This part joins a robot joint's gear to the next link and passes on up to 200 Nm; 1,500 are needed a year. Measure from the gear's output face. The gear has a 62 mm bore and sixteen M4 threads, 9 mm deep, on a 38.5 mm radius. Grease stands behind it and must not get out.

The link's neck, 108 mm outside, begins 5 mm away from that face, with a bore of 100 H7, 12 mm deep. Sixteen radial M4 × 12 countersunk screws, 6.1 mm inside the neck, pull 3,500 N each, and a 3 mm dowel stands 3 mm out of the neck's floor at 45.5 mm radius, midway between two of these screws. Everything up to the neck turns inside a fixed 110 mm bore. In the middle the part holds a cable tube, turned to 17.7 mm, and a 22 × 28 × 4 shaft seal that runs on the end of the motor's hollow shaft. That end reaches 2 mm past the seal.

Everything here is round about one axis, so it is turned from bar, then drilled and tapped. 7075-T6 gives strong threads for the sixteen radial screws.

A 1.5 mm pilot centres the flange in the gear's bore, and an O-ring groove just outside it, within the screw circle, keeps grease off the screws. Sixteen M4 at 3,000 N and friction of 0.15 hold 277 Nm, above the 200 needed. Their heads sink into counterbores 7.5 mm deep, open to the link's side.

The radial threads lie at the same depth as those counterbores. Turning them half a pitch, 11.25°, leaves at least 2.1 mm of metal between. The spigot is 99.98 mm across and 11.5 mm long, 0.5 mm short of the neck's floor, with a rebate for an O-ring at its tip. A collar of 109.4 mm runs 0.3 mm inside the fixed bore. The tube stands on a 1.5 mm lip, with 0.8 mm between the shaft's end and the floor above it.

The model, in CadQuery:

```python
"""Large output flange. The gear's output face lies at z = -62, and the link is below it, toward -z."""

import math
import cadquery as cq

PITCH = {2: 0.4, 2.5: 0.45, 3: 0.5, 4: 0.7, 5: 0.8, 6: 1, 8: 1.25, 12: 1.75}
CLEAR = {2: 2.4, 2.5: 2.9, 3: 3.4, 4: 4.5, 5: 5.5, 6: 6.6, 8: 9}
COUNTERBORE = {3: 6, 4: 7.5, 5: 9, 6: 11}
SUNK = 0.3  # a countersunk head lies this far under a round face
DRILL_POINT = 118
SLIP = 0.02  # off the radius of a pilot
SPIGOT_PLAY = 0.01  # off the radius of a link's spigot: h6, in a neck that is fine-bored to H7
LEAD = 0.5
EDGE = 0.3
neck_r, spigot_r, spigot_l = 54, 50, 11.5
screw, screw_l, screw_z, screws = 4, 12, -6.1, 16
dowel, dowel_r = 3, 45.5
DOWEL_OUT = 3
NECK_SEAL_DEPTH, NECK_SEAL_LENGTH = 1.25, 1.6  # O-ring in a rebate at the spigot's tip
NECK_OVERLAP = 2  # the neck runs this far into the next housing, as a labyrinth
front = -69
gear_r, gear_cup_r, out_screw_r = 55, 31, 38.5
nose_seal = (22, 28, 4)
tube_r, tube_wall, tube_z = 9, 2, -76
COLLAR = 5
PILOT = 1.5
GEAR_SEAL_DEPTH, GEAR_SEAL_W = 1.15, 2.1  # O-ring between circular spline and output flange, inside the screws
NOSE_CONE_PAST, NOSE_CONE_ROOM = 2, 0.8  # how far past the nose seal the cone ends, and its gap to the flange
TUBE_LIP, TUBE_SKIM = 1.5, 0.15  # the lip on which it stands, and what is turned off the drawn tube for its two seats

neck_z = front + NECK_OVERLAP
gear_face = neck_z + COLLAR
gear_seal_r = gear_cup_r + 0.5
nose_seal_z = gear_face + PILOT - nose_seal[2]
nose_room_z = nose_seal_z - NOSE_CONE_PAST - NOSE_CONE_ROOM
tube_seat_r = tube_r - TUBE_SKIM
end = neck_z - spigot_l
out_screw_z = gear_face - 2.25 * screw


def broken(points):
    """The corners of an outline; a point with a third value is chamfered by that much."""
    corners = []
    for before, here, after in zip([points[-1], *points], points, [*points[1:], points[0]]):
        if len(here) == 2:
            corners.append(tuple(here))
            continue
        for other in (before, after):
            share = here[2] / math.dist(here[:2], other[:2])
            corners.append(tuple(a + (b - a) * share for a, b in zip(here[:2], other[:2])))
    return corners


def drill_tip(d):
    return d / 2 / math.tan(math.radians(DRILL_POINT / 2))


def spigot_profile(bore_r):
    nose_r, r = spigot_r - NECK_SEAL_DEPTH, spigot_r - SPIGOT_PLAY
    return [(bore_r, end, LEAD), (nose_r, end, EDGE), (nose_r, end + NECK_SEAL_LENGTH), (r, end + NECK_SEAL_LENGTH, EDGE), (r, neck_z)]


def output_flange_profile():
    """The tube stands on a lip in its middle; above that are the room for the rotor's nose and the seat of the seal that runs on it."""
    collar_r, top = gear_r - 0.3, gear_face + PILOT
    dish_r, dish_z, pilot_r, way_r = out_screw_r - screw - 3, tube_z - TUBE_LIP, gear_cup_r - SLIP, tube_r - tube_wall
    seal_r, room_r = nose_seal[1] / 2, nose_seal[0] / 2 + 1
    return [(way_r, dish_z, 1), (dish_r, dish_z), *spigot_profile(dish_r), (collar_r, neck_z, EDGE), (collar_r, gear_face, EDGE),
            (pilot_r, gear_face), (pilot_r, top, EDGE), (seal_r, top, LEAD), (seal_r, nose_seal_z), (room_r, nose_seal_z), (room_r, nose_room_z),
            (tube_seat_r + SLIP, nose_room_z, LEAD), (tube_seat_r + SLIP, tube_z), (way_r, tube_z)]


piece = cq.Workplane("XZ").polyline(broken(output_flange_profile())).close().revolve(360, (0, 0, 0), (0, 1, 0))

seal_groove = (
    cq.Workplane("XY", origin=(0, 0, gear_face - GEAR_SEAL_DEPTH))
    .circle(gear_seal_r + GEAR_SEAL_W)
    .circle(gear_seal_r)
    .extrude(GEAR_SEAL_DEPTH)
)
piece = piece.cut(seal_groove)

# Counterbored screw holes, from the link's side
piece = (
    piece.faces("<Z").workplane(origin=(0, 0, end))
    .polarArray(out_screw_r, 0, 360, screws)
    .cboreHole(CLEAR[screw], COUNTERBORE[screw], out_screw_z - end)
)

# Radial threads and the dowel's hole; all are blind, so that none passes the O-ring by.
dowel_d, dowel_depth = dowel + 0.1, DOWEL_OUT + 0.3
dowel_hole = (
    cq.Workplane("XZ", origin=(0, dowel_r, end))
    .polyline([(0, 0), (dowel_d / 2, 0), (dowel_d / 2, dowel_depth), (0, dowel_depth + drill_tip(dowel_d))])
    .close()
    .revolve(360, (0, 0, 0), (0, 1, 0))
)
piece = piece.cut(dowel_hole)

# Threads at their major diameter, then the core hole down to the drill's point
grip = screw_l - (neck_r - SUNK - spigot_r)
thread_depth = math.ceil(grip + 1.2)
core = screw - PITCH[screw]
drilled_depth = thread_depth + 3 * PITCH[screw]
thread = (
    cq.Workplane("XZ", origin=(spigot_r, 0, neck_z + screw_z))
    .polyline([
        (0.3, 0), (0.3, screw / 2), (-thread_depth, screw / 2), (-thread_depth, core / 2),
        (-drilled_depth, core / 2), (-drilled_depth - drill_tip(core), 0),
    ])
    .close()
    .revolve(360, (0, 0, 0), (1, 0, 0))
)
for k in range(screws):
    piece = piece.cut(thread.rotate((0, 0, 0), (0, 0, 1), (k + 0.5) * 360 / screws))

result = piece
```
